A replaceable plow plate, 3 mm thick, is held to two upright arms of 6 mm plate, and this part lies between plate and arm. Seen from the top, the plate's face has flats of 100, 95 and 103 mm with bends of 14° and 21° between them, hollow toward the front, and a 6 mm outside radius at the back of each bend. Each flat has an 11 mm hole at mid-length, on a line 15.5 mm outboard of the arm's mid-plane; M10 bolts use the top and bottom holes. Hitting a stump with the plate's corner can press 1,940 N back onto one arm, among wet soil and grit. Yearly need: 800.

The arm's 6 mm edge would dent the plate and gives no seat for bolts. A 44 mm wide strip spreads the push and carries the holes, so a worn plate comes off without cutting welds.

It is 4 mm S235, laser-cut and folded to the same two angles as the plate. Its inside bend radius is 6 mm, which matches the back of the plate's bends, so the two lie flat together.

The holes run down the middle of the strip. One edge then ends 3.5 mm past the arm's far face, which leaves a ledge for a fillet weld there as well. On the other side, an M10 nut clears the arm by 3 mm. The strip stops 15 mm short of the plate's top and of its cutting edge, where the plate wears. After welding it is powder coated with the arm.

The model, in OpenSCAD:

```openscad
// Plow strip. x = 0 is its line of holes, 15.5 mm outboard of the arm's mid-plane; y points back and z up, with the plate's cutting edge at y = -674, z = 60.

$fn = 96;

EAR_T = 4;
CLEAR = 11;  // holes for M10 bolts
PLOW_T = 3;
PLOW_EDGE = [-674, 60];
FACETS = [[103, 40], [95, 19], [100, 5]];  // from the edge up: length, lean from upright
STRIP_W = 44;
STRIP_END = 15;
BEND_STEPS = 8;

function polar(r, degrees, centre = [0, 0]) = centre + r * [cos(degrees), sin(degrees)];

function left(a, b) = [a.y - b.y, b.x - a.x] / norm(b - a);

// The polyline that lies gap to the left of path.
function parallel(path, gap) =
    let (n = len(path) - 1)
    [for (i = [0:n])
        let (m = left(path[max(i - 1, 0)], path[max(i, 1)]),
             k = left(path[min(i, n - 1)], path[min(i + 1, n)]))
        path[i] + (m + k) * gap / (1 + m * k)];

// Corner i of the plate's face, counted from the edge up.
function plow_point(i) =
    i == 0 ? PLOW_EDGE : polar(FACETS[i - 1][0], 90 - FACETS[i - 1][1], plow_point(i - 1));

// The plate's face from the top down to the edge, short of both ends by inset.
function plow_line(inset = 0) = [
    polar(-inset, 90 - FACETS[2][1], plow_point(3)),
    plow_point(2),
    plow_point(1),
    polar(inset, 90 - FACETS[0][1], PLOW_EDGE)
];

// Arcs of radius r round the centres of both bends, from the top down.
function bends(centres, r) =
    [for (i = [1, 2], k = [0:BEND_STEPS])
        let (upper = FACETS[3 - i][1], lower = FACETS[2 - i][1])
        polar(r, -(upper + (lower - upper) * k / BEND_STEPS), centres[i])];

function reversed(list) = [for (i = [len(list) - 1:-1:0]) list[i]];

// Section of a sheet that is bent along path with the inside radius r; the metal lies to the left.
module folded(path, t, r) {
    other = parallel(path, t);
    centres = parallel(path, -r);
    polygon(concat(
        [path[0]], bends(centres, r), [path[3]],
        [other[3]], reversed(bends(centres, r + t)), [other[0]]
    ));
}

// A round hole through the middle of each facet, square to its face.
module pierce(d, depth = 12) {
    for (i = [0:2]) {
        middle = (plow_point(i) + plow_point(i + 1)) / 2;
        translate([0, middle.x, middle.y])
            rotate([90 - FACETS[i][1], 0, 0])
                cylinder(d = d, h = 2 * depth, center = true);
    }
}

difference() {
    rotate([90, 0, 90])
        linear_extrude(STRIP_W, center = true)
            folded(parallel(plow_line(STRIP_END), PLOW_T), EAR_T, 2 * PLOW_T);
    pierce(CLEAR);
}
```
